Four equal segments, spaced round a spindle, spread inside a steel coil's bore to carry it. Each is the curved face that touches the coil.

- Coils weigh up to 3 t and are 100 to 500 mm wide, with a nominal bore of 508 mm but a real one of 450 to 530.
- From the 508 mm position the segment moves 38.7 mm inward and 13.2 mm outward. Fully in, the set must enter a 450 mm bore freely.
- A rib 35 mm wide runs along its inside middle and carries it on links.
- As the mandrel turns, one segment at a time takes the whole coil. With a 450 mm bore that is 75 N per mm of coil width.
- On two of them, keepers slide over both ends, hook under the long edges and clamp on the outer face. Each needs 27 mm of the segment's length beside the coil; its clamp bar may overhang the end.
- A wall stands 372 mm behind the coil's middle, and the segment shifts up to 16 mm toward it or 27 mm away. In a 450 mm bore it stands 22.7 mm away.
- 480 a year, without press tools.

The face is rolled to a 254 mm radius, so it lies fully against the nominal 508 mm bore. It is S355 plate, laser-cut flat and then rolled, which needs no die.

The hard case is the smallest bore. A 450 mm coil touches only the two long edges and bends the plate down on each side of the rib. Each edge takes 37.5 N/mm at 65 mm from the rib, so 12 mm plate sees 37.5 x 65/(12²/6) = 102 MPa. With 6 mm it would be 406 MPa, past the steel's yield.

An arc of 38 degrees makes the segment 165 mm wide, which sets that 65 mm overhang. Fully in, the four measure 435 mm over their edges and enter a 450 mm bore with about 7 mm to spare all round.

The length is 620 mm, from 320 in front of the coil's middle to 300 behind. A 500 mm coil leaves the front keeper at least 54 mm. The rear one is tight: with a 450 mm bore it gets 300 - 22.7 - 250 = 27.3 mm, just what it needs, so such a coil must not sit further back. Face and edges are plain, so that the keepers can slide.

CAD program (build123d, mm):

```python
"""Segment."""

from math import acos, cos, radians, sin, tan
from build123d import *

COIL_BORE = 508
SEGMENT_ARC = 38
SEGMENT_T = 12
SEGMENT_Y0 = -320
SEGMENT_Y1 = 300
SEGMENT_R = COIL_BORE / 2
CUT = Mode.SUBTRACT


def polar(r, angle):
    return r * cos(radians(angle)), r * sin(radians(angle))


def at_y(y):
    """Sketch plane with x and z as its axes; it extrudes toward -y, away from the wall."""
    return Plane.XZ.offset(-y)


def contour(*corners, mode=Mode.ADD):
    """Sketches a closed outline; a corner's third value is its radius."""
    runs = []
    for before, here, after in zip(corners[-1:] + corners[:-1], corners, corners[1:] + corners[:1]):
        p = Vector(here[:2])
        if len(here) == 2:
            runs.append([p])
            continue
        a, b = (Vector(before[:2]) - p).normalized(), (Vector(after[:2]) - p).normalized()
        half, r = acos(a.dot(b)) / 2, here[2]
        runs.append([p + a * r / tan(half), p + (a + b).normalized() * (r / sin(half) - r), p + b * r / tan(half)])
    edges = []
    for run, following in zip(runs, runs[1:] + runs[:1]):
        if len(run) == 3:
            edges.append(Edge.make_three_point_arc(*run))
        if (run[-1] - following[0]).length > 1e-6:
            edges.append(Edge.make_line(run[-1], following[0]))
    add(Face(Wire(edges)), mode=mode)


with BuildPart() as segment:
    with BuildSketch(at_y(SEGMENT_Y1)):
        Circle(SEGMENT_R)
        Circle(SEGMENT_R - SEGMENT_T, mode=CUT)
        contour((0, 0), polar(COIL_BORE, -SEGMENT_ARC / 2), polar(COIL_BORE, SEGMENT_ARC / 2), mode=Mode.INTERSECT)
    extrude(amount=SEGMENT_Y1 - SEGMENT_Y0)

result = segment.part
```
